A drive motor on our field cart is held by its gearbox face and strapped down further along. Without a support underneath, the strap would bend the motor's mounting; at its tightest it presses the motor onto that support with 700 N. Design that support.

Datum: the deck's top, under the motor's axis, x forward. The motor is 63 mm in diameter with its axis 44 mm up. It shifts 5 mm forward and 33 mm aft when the chain is tensioned, and the support must follow and then be locked. The 6 mm deck has a slot for this, 12.4 mm wide and 58 mm long, and a narrower one for an M6 screw from below, 60 mm further forward. The screw reaches 12.4 mm above the deck. The cart's usual nuts are 18 mm long, 10.4 mm wide and need 6 mm of height. Damp and dust; two a year.

The motor's underside is 12.5 mm above the deck, so a 24 mm high block cut to a 31.5 mm radius cradles it over a width of 49 mm. In 12 mm plywood the strap's 700 N makes about 1.2 MPa there, so nothing stronger is called for.

A tab 20 mm long and 5.5 mm deep runs in the deck's slot, which allows the full 38 mm of travel and keeps the block square to the motor.

The block needs a footing under the motor. The slot is 0.4 mm wider than the block and runs from x -43 to +15, so on the block alone the motor would press 15 mm behind the nearest deck that carries it, and only the clamp screw would keep it from tipping into the slot. A strip of 6 mm plywood, 58 mm long and 12 mm high, is therefore glued to each side from x -29 to +29 with waterproof glue, flush with the block's underside. The two strips stand on the deck beside the slot and carry the 700 N at about 1 MPa.

The block reaches from x -29 to +80 to take the clamp screw at x 60, clear of the motor. There a pocket of 18.4 x 6 mm, open at the sides, holds the nut with 8 mm of wood beneath it to pull on. A 6.6 mm slit gives the screw room up to 16 mm.

The block's own shapes all lie in one outline, so a single laser cut makes it. With its two strips glued on, it is then varnished.

The part in FreeCAD (millimetres):

```python
"""Motor saddle, drawn lying on its side: y is up from the deck's top, z across the cart. Takes the strap's pull off the gearbox. It slides with the drive as the chain is tensioned, and a screw from below then clamps it"""

import FreeCAD as App
import Part
from FreeCAD import Vector

THIN_PLY, THICK_PLY = 6, 12
CLEAR = {3: 3.4, 4: 4.5, 5: 5.5, 6: 6.6, 8: 8.5, 10: 10.5}  # clearance holes by thread
SLOT = [(3.25, 0), (3.25, 2.2), (7.3, 2.2), (7.3, 3.6), (2.7, 8.2)]  # half width, depth
LIP, SLOT_NUT = SLOT[1][1], (18, 4.6)
SLOT_ROOM = SLOT[-1][1] - LIP
RAIL_TOP = 725
BASE_TOP = RAIL_TOP + THICK_PLY
SHAFT_RISE = 38
TAB_PLAY = 0.4
SHAFT_Z = BASE_TOP + SHAFT_RISE
MOTOR_D = 63
SADDLE_ENDS = (-29, 80)
SADDLE_H = 24
SADDLE_TAB = 20
SADDLE_NUT = (60, 8)
SADDLE_FOOT = (58, 12)  # length and height of the strips that stand beside the deck's slot
DECK_TOP = RAIL_TOP + THIN_PLY


def block(x, y, length, height, thickness=THICK_PLY):
    """A box from its low corner in x and y, centred on z = 0"""
    return Part.makeBox(length, height, thickness, Vector(x, y, -thickness / 2))


saddle = block(SADDLE_ENDS[0], 0, SADDLE_ENDS[1] - SADDLE_ENDS[0], SADDLE_H)

nut_x, nut_y = SADDLE_NUT
nut_width = SLOT_NUT[0] + TAB_PLAY
screw = block(nut_x - CLEAR[6] / 2, 0, CLEAR[6], 2 * nut_y)
nut = block(nut_x - nut_width / 2, nut_y, nut_width, SLOT_ROOM)
motor = Part.makeCylinder(MOTOR_D / 2, THICK_PLY, Vector(0, SHAFT_Z - DECK_TOP, -THICK_PLY / 2))
saddle = saddle.cut(screw).cut(nut).cut(motor)

tab = block(-SADDLE_TAB / 2, -(THIN_PLY - 0.5), SADDLE_TAB, THIN_PLY - 0.5)
foot = block(-SADDLE_FOOT[0] / 2, 0, *SADDLE_FOOT, THICK_PLY + 2 * THIN_PLY)  # a strip glued to each side
saddle = saddle.fuse(tab).fuse(foot).removeSplitter()

result = saddle
Part.show(result)
```
